- Purpose: a coloured band between the body and the cap of a small gripper, which also closes the lower ends of the cap's two jaw slots.
- Datum: centre of the body's top face, z up.
- Body below and cap above share one outline: 51 × 38 mm, wide faces flat over 48 mm, narrow faces crowned. The cap's rim sits at z 5.
- Inside stands a flange 5 mm high, 46.6 × 33.6 mm, that follows the outline.
- The cap's slots are 6.5 mm wide, on the centre line of each narrow face.
- Jaw hubs, 25 mm across and 6 thick, turn about x ±13, z 18. The neck of an open jaw passes over the narrow face at z 10.5.
- Carries no working load. Grease, 5 to 60 °C.
- 3,000 a year.

With no load to carry and a colour to show, this is a moulding in PA6, coloured right through so that scratches do not show. It is an open frame 5 mm high with a 2 mm wall. At its foot it clears the flange by 0.2 mm all round, so it drops on without tools and the flange locates it. The cap's rim keeps it down.

A tab rises 5 mm further at each narrow end to fill the foot of the jaw slot. It is 6.2 mm wide in a 6.5 mm slot, which leaves room for the scatter of two mouldings. Its top, at z 10, stays 0.5 mm under the neck of a jaw opened to 90°, and its inner face leans outward, away from the hub. The outside and the tabs have 0.5° of draft for the mould, and the tabs' upper corners are rounded.

The model, in build123d:

```python
"""Blue plate."""

import math
from build123d import *

WIDTH = 51  # over the crowned narrow faces
FACE_WIDTH = 48  # of the flat wide faces
DEPTH = 38
CORNER_R = 0.9
PLATE_H = 5
CROWN_SAG = (WIDTH - FACE_WIDTH) / 2
CROWN_R = (DEPTH**2 / 4 + CROWN_SAG**2) / (2 * CROWN_SAG)
PLATE_DRAFT = 0.5
PLATE_WALL = 2
TAB_W, TAB_H, TAB_R = 6.2, 5, 0.5  # a jaw stops at 90.5 degrees open, and would touch the tab at 92.3
TAB_ROOT_X, TAB_TOP_X = 23.5, 24  # its inner face leans clear of the hub
SIDES = (-1, 1)
STANDING = (Align.CENTER, Align.CENTER, Align.MIN)


def slope(degrees):
    return math.tan(math.radians(degrees))


def crown_x(y):
    """Half the body's width at y."""
    return WIDTH / 2 - CROWN_R + math.sqrt(CROWN_R**2 - y**2)


def outline(inset=0.0):
    """Flat wide faces and crowned narrow ones."""
    y = DEPTH / 2 - inset
    x = crown_x(y) - inset
    with BuildSketch() as plan:
        with BuildLine():
            for side in SIDES:
                Line((-side * x, -side * y), (side * x, -side * y))
                ThreePointArc((side * x, -side * y), (side * (WIDTH / 2 - inset), 0), (side * x, side * y))
        make_face()
        fillet(plan.vertices(), CORNER_R)
    return plan.sketch


def drafted_outline(height, inset, grow):
    """The outline drawn up from z = 0, closing in by grow on its way."""
    return Solid.make_loft([outline(inset).face().outer_wire(), Pos(0, 0, height) * outline(inset + grow).face().outer_wire()], ruled=True)


top = PLATE_H + TAB_H
skin = drafted_outline(top, 0, top * slope(PLATE_DRAFT))
room = drafted_outline(PLATE_H, PLATE_WALL, PLATE_H * slope(PLATE_DRAFT))
with BuildPart() as plate:
    Box(2 * WIDTH, 2 * DEPTH, PLATE_H, align=STANDING)
    add(room, mode=Mode.SUBTRACT)

    # Tabs close the jaw slots under the hubs
    for side in SIDES:
        for z, x, w in ((PLATE_H, TAB_ROOT_X, TAB_W), (top, TAB_TOP_X, TAB_W - 2 * TAB_H * slope(PLATE_DRAFT))):
            with BuildSketch(Plane.XY.offset(z)):
                with Locations((side * WIDTH / 2, 0)):
                    Rectangle(WIDTH - 2 * x, w)
        loft()
    fillet(plate.edges().group_by(Axis.Z)[-1].filter_by(Axis.X), TAB_R)
    add(skin, mode=Mode.INTERSECT)

result = plate.part
```
